The eye of a toy nods on a plastic cross axle, through 13.5° up and 3° down. We need a brake between that axle and the lug it passes through, light enough for a child's finger.

The axle is 4.75 mm across with arms of 1.86 mm, and it turns with the eye. The lug stands still. It has a round seat about the same axis, 5.9 mm across and 2.9 mm deep from its side face, and beyond it a plain clearance hole. A link on the axle passes 0.25 mm outside that face.

The eye weighs 40 g and its centre is 32 mm from the axle, so up to 0.013 N m must be held. Two per toy; 100,000 a year.

Only half a millimetre separates the axle's tips from the seat. A plain ring would be thin there, and any moulding error would change its grip sharply. So the ring bears only where there is rubber behind it.

A cross hole keys it to the axle, so it slips in the seat and not on the arms. The 5.8 mm core clears the seat. Four ribs, each 1.6 mm wide, stand out to 6.2 mm, midway between the arms. Behind each lies about 1.8 mm of rubber, which is squeezed by 0.15 mm.

The ring is 2.8 mm long, inside the 2.9 mm seat, and the link beside it keeps it in. TPE gives the friction and takes the squeeze. It is moulded in two plates parted in the middle, with the cross hole along the pull. Whether it holds 0.013 N m with reserve must be tested; the rib height is the size to change.

The part in CadQuery (millimetres):

```python
"""Friction ring."""

import math
import cadquery as cq

U = 8
CROSS_D, CROSS_ARM = 4.82, 1.8
DRAFT = 0.6
SLOPE = math.tan(math.radians(DRAFT))
FRICTION_RING = (6.2, 2.8)
RING_CORE, RING_RIB = 5.8, 1.6  # only four ribs bear, so the eye nods lightly


def turned(*profile):
    """A profile of (radius, z) revolved about z."""
    return cq.Workplane("XZ").polyline(profile).close().revolve(360, (0, 0), (0, 1))


def round_boss(d, height):
    """A round boss, d across at z = 0 and narrowing upward."""
    return turned((0, 0), (d / 2, 0), (d / 2 - SLOPE * height, height), (0, height))


def round_core(d, reach):
    """A round hole, d across at z = 0 and opening upward."""
    return turned((0, 0), (d / 2, 0), (d / 2 + SLOPE * reach, reach), (0, reach))


def cross_core(reach=U / 2, arm=CROSS_ARM):
    """A cross hole, tightest at z = 0 and opening upward."""
    foot, mouth = arm / 2, arm / 2 + SLOPE * reach
    profile = [(-foot, 0), (foot, 0), (mouth, reach), (-mouth, reach)]
    arms = [
        cq.Workplane(plane).polyline(profile).close().extrude(CROSS_D, both=True)
        for plane in ("XZ", "YZ")
    ]
    return arms[0].union(arms[1]).intersect(round_core(CROSS_D, reach))


half_thick = FRICTION_RING[1] / 2
rib = cq.Workplane("XY").rect(U, RING_RIB).extrude(half_thick, taper=DRAFT)
ribs = rib.rotate((0, 0, 0), (0, 0, 1), -45).union(rib.rotate((0, 0, 0), (0, 0, 1), 45))

half = (
    ribs.intersect(round_boss(FRICTION_RING[0], half_thick))
    .union(round_boss(RING_CORE, half_thick))
    .cut(cross_core())
)

result = half.mirror("XY", union=True)
```
